The toy robot's head has a coloured ear on each side, like a headphone: a raised disc with a hub. This is the left one; 200,000 are needed a year.

Take the head's centre as datum, x outward along the ear axis, y back, z up. The head is two shells with 1.9 mm walls that close on each other at y = 0, and each has half of the ear's opening. The opening's edge flares outward from a point on the axis at x = −15. At x = 18.4 it reaches 18 up, 19.5 down, 19.7 forward and 17.8 back. The head's surface there falls from a radius of 18.8 at x = 17.5 to 13.6 at x = 21.2, and the ear's rim should continue it. Forward and down, toward the chin, the surface is fuller, by up to 2.2 at x = 17.5.

A child will pull and push at it, and it must neither come off nor sink in. Its colour differs from the white head.

Since the two shells close around the ear, they can hold it without screw or glue. The flared edge stops it from being pushed in. Two tabs, 5 mm wide, at top and bottom reach inside the head behind the shells' edges and stop it from being pulled out. They straddle the seam, so both shells hold them.

I mould it in ABS and spray it, which gives the colour. The rim follows the head's surface at the shell's 1.9 mm thickness, with about 0.1 mm of gap all round for paint and scatter.

Disc and hub stand out to x = 26.6. Solid, they would sink as they cool, so they are hollow from inside, with 1.6 mm left at the hub's centre. With a flat end to the hollow, the hub's raised ring would be 3.2 mm thick, twice as much, and could show a sink mark. So the hollow has a ring groove in its end, 1 mm wide and 1.4 mm deep at a mean radius of 5.3 mm, which leaves 1.8 mm under the ring's top. The groove stays 1.2 mm clear of the hub's notch, so the hub's sloping flank is still up to 2.6 mm thick, and a faint sink can remain there. The decoration is a sector 0.5 mm deep, dimples, slots, small dots and a notch in the hub.

CAD program (build123d, mm):

```python
"""Left ear."""

import math
from functools import cache
from build123d import *

GAP = 0.1  # round covers and trapped pieces
HEAD_ROWS = [(0, 24.8, 2.5, 0.4), (4, 24.5, 2.5, 0.4), (8, 23.7, 2.6, 0.3), (11.6, 22.5, 2.7, 0.2), (14.8, 20.8, 2.7, 0.1), (17.5, 18.8, 2.2, 0), (19.6, 16.4, 0.9, 0), (21.2, 13.6, 0, 0)]
HEAD_WALL = 1.9
EAR_PLANE, EAR_APEX = 18.4, -15
EAR_OUTLINE = [(0, 18), (-7, 16.4), (-12.2, 12.6), (-15.6, 7.2), (-17.2, 0), (-18.4, -6), (-19.7, -11), (-19.7, -15.2), (-17, -18.2), (-11.5, -19.3), (-5, -19.5),
               (0, -19.4), (8, -17.8), (14.4, -12.4), (17.8, -3.5), (17.4, 5), (13.1, 12.4), (6.8, 16.6)]
EAR_DISC = [(20.7, 15.8), (22.5, 12.6), (23.7, 9)]  # x, radius
EAR_HUB = [(25.9, 6.8), (26.5, 6.3), (26.6, 4.9), (26.1, 4.2), (25, 3.5), (25, 0)]
EAR_SECTOR = [(-9, 7.3), (-11.2, 10.4), (-17, 8), (-17, -10.3), (-10.2, -4.3), (-10.9, 1.8)]
EAR_SECTOR_DEPTH = 0.5
EAR_NOTCH = (7, 9.4, 115, 182, 23.7)  # radii, angles, floor
EAR_DIMPLES, EAR_DIMPLE_R = (88, 99, 110, 122), 13.2
EAR_DOTS, EAR_DOT_R, EAR_DOT_FLOOR = (150, 155, 160, 165, 170), 13.2, 21.3
EAR_SLOTS, EAR_SLOT_Z = (-1, 5), -15
EAR_RIM_NOTCH, EAR_RIM_DEPTH = (1.8, -17), 0.3  # the slots run on over the rim: width, z of their end
EAR_ROOM = [(17, 15), (20.6, 11.8), (22, 8), (23.2, 5.85), (24.8, 5.75), (24.8, 4.85), (23.4, 4.75), (23.4, 0), (17, 0)]  # x, radius; the groove in its end thins the hub's ring
EAR_TAB, EAR_TAB_WIDTH = [(20.6, 12.2), (12.4, 18.5), (12.4, 19.35), (13.3, 19.35)], 5  # x, z
EAR_TAB_ROOT = {1: (16.8, 16.85), -1: (15.95, 17.65)}  # where the upper and the lower tab leave the rim


def front(y=0.0):
    """A sketch plane at y with x and z as seen from the front; it extrudes toward -y."""
    return Plane.XZ.offset(-y)


def pin(start, way, d, length, draft=0.0):
    """A round pin or hole from start along way, which narrows by the draft."""
    plane, tip = Plane(start, z_dir=way), d / 2 - length * math.tan(math.radians(draft))
    return Solid.make_cone(d / 2, tip, length, plane) if draft else Solid.make_cylinder(d / 2, length, plane)


def relief(floor, sketch, plane, depth):
    """A cutter that sinks the sketch into a surface, down to the body floor."""
    with BuildPart() as part:
        extrude(plane * sketch, depth, dir=plane.z_dir)
        add(floor, mode=Mode.SUBTRACT)
    return part.part


def outline(corners, radius=0.0):
    """A polygon with rounded corners."""
    with BuildSketch() as figure:
        with BuildLine():
            Polyline(*corners, close=True)
        make_face()
        if radius:
            fillet(figure.vertices(), radius)
    return figure.sketch


def head_ring(r, chin, brow, turn):
    """A point (y, z) of a section of the head; turn 0 is straight back, 90 up."""
    turn = math.radians(turn % 360)
    r += (brow if math.pi / 2 < turn < math.pi else chin if math.pi < turn < 1.5 * math.pi else 0) * math.sin(2 * turn) ** 2
    return r * math.cos(turn), r * math.sin(turn)


@cache
def oval(grow=0.0):
    """The head's surface, moved out by grow."""
    rows = [(-x, *rest) for x, *rest in HEAD_ROWS[:0:-1]] + HEAD_ROWS
    sections = []
    for k, (x, r, chin, brow) in enumerate(rows):
        a, b = rows[max(k - 1, 0)], rows[min(k + 1, len(rows) - 1)]
        slope = math.atan2(a[1] - b[1], b[0] - a[0])
        points = [(x + grow * math.sin(slope), *head_ring(r + grow * math.cos(slope), chin, brow, turn)) for turn in range(30, 390, 15)]
        sections.append(Wire([Edge.make_spline(points, periodic=True, parameters=list(range(len(points) + 1)))]))
    return Solid.make_loft(sections)


def flared(sketch, apex, near, far):
    """A solid whose walls run from the apex through a sketch, between two shares of that distance."""
    wire = sketch.face().outer_wire()
    return Solid.make_loft([wire.transform_geometry(Matrix([[f, 0, 0, apex.X * (1 - f)], [0, f, 0, apex.Y * (1 - f)], [0, 0, f, apex.Z * (1 - f)]])) for f in (near, far)], ruled=True)


@cache
def ear_cone(size=1.0, far=1.5):
    """The flared prism of the left ear's outline."""
    with BuildSketch(Plane.YZ.offset(EAR_PLANE)) as figure:
        with BuildLine():
            Spline(*[(y * size, z * size) for y, z in EAR_OUTLINE[14:] + EAR_OUTLINE[:14]], periodic=True)
        make_face()
    return flared(figure.sketch, Vector(EAR_APEX, 0, 0), 0.75, far)


@cache
def ear_body(sink=0.0):
    """The left ear's turned middle: raised disc and hub."""
    with BuildPart() as body:
        with BuildSketch():
            with BuildLine():
                disc, hub = ([(x - sink, r) for x, r in row] for row in (EAR_DISC, EAR_HUB))
                ThreePointArc(*disc)
                Polyline(disc[-1], *hub, (EAR_PLANE, 0), (EAR_PLANE, disc[0][1] + 0.3), disc[0])
            make_face()
        revolve(axis=Axis.X)
    return body.part


@cache
def ear_skin():
    low, high, start, end, floor = EAR_NOTCH
    spot = lambda r, a: (r * math.cos(math.radians(a)), r * math.sin(math.radians(a)))
    with BuildSketch() as marks:
        with BuildLine():
            Polyline(*EAR_SECTOR, close=True)
        make_face()
        for a in EAR_DIMPLES:
            with Locations(spot(EAR_DIMPLE_R, a)):
                SlotOverall(2.3, 1.2, rotation=a)
        with Locations(*[(y, EAR_SLOT_Z) for y in EAR_SLOTS]):
            SlotOverall(5, 2, rotation=90)
        Circle(EAR_DISC[0][1] - 0.3, mode=Mode.INTERSECT)
    with BuildPart() as rim:
        add(oval() & ear_cone(1 - GAP / EAR_OUTLINE[0][1]))
        width, end_z = EAR_RIM_NOTCH
        for y in EAR_SLOTS:
            add(relief(oval(-EAR_RIM_DEPTH), oblong((y - width / 2, y + width / 2), (end_z, EAR_SLOT_Z + 1), 0.4), Plane.YZ, 30), mode=Mode.SUBTRACT)
    with BuildPart() as ear:
        add(ear_body())
        add(relief(ear_body(EAR_SECTOR_DEPTH), marks.sketch, Plane.YZ, 30), mode=Mode.SUBTRACT)
        with BuildSketch(Plane.YZ.offset(floor)):  # notch in the hub
            with BuildLine():
                CenterArc((0, 0), (low + high) / 2, start, end - start)
            trace(line_width=high - low)
        extrude(amount=4, mode=Mode.SUBTRACT)
        add([pin((EAR_DOT_FLOOR, *spot(EAR_DOT_R, a)), (1, 0, 0), 0.6, 2) for a in EAR_DOTS], mode=Mode.SUBTRACT)
        add(rim.part)
    return ear.part


def oblong(x, z, radius=0.0):
    """A rectangle between the pairs of coordinates."""
    return outline([(x[0], z[0]), (x[1], z[0]), (x[1], z[1]), (x[0], z[1])], radius)


@cache
def make_left_ear():
    with BuildPart() as ear:
        add(ear_skin())
        add(oval(-HEAD_WALL), mode=Mode.SUBTRACT)
        with BuildSketch():
            add(outline(EAR_ROOM))
        revolve(axis=Axis.X, mode=Mode.SUBTRACT)
        with BuildSketch(front(0)):  # tabs that lie behind the shells
            add([outline([(x, s * z) for x, z in [*EAR_TAB, root, (root[0] + 1, root[1] - 0.4)][::s]]) for s, root in EAR_TAB_ROOT.items()])
        extrude(amount=EAR_TAB_WIDTH / 2, both=True)
    return ear.part


result = make_left_ear()
```
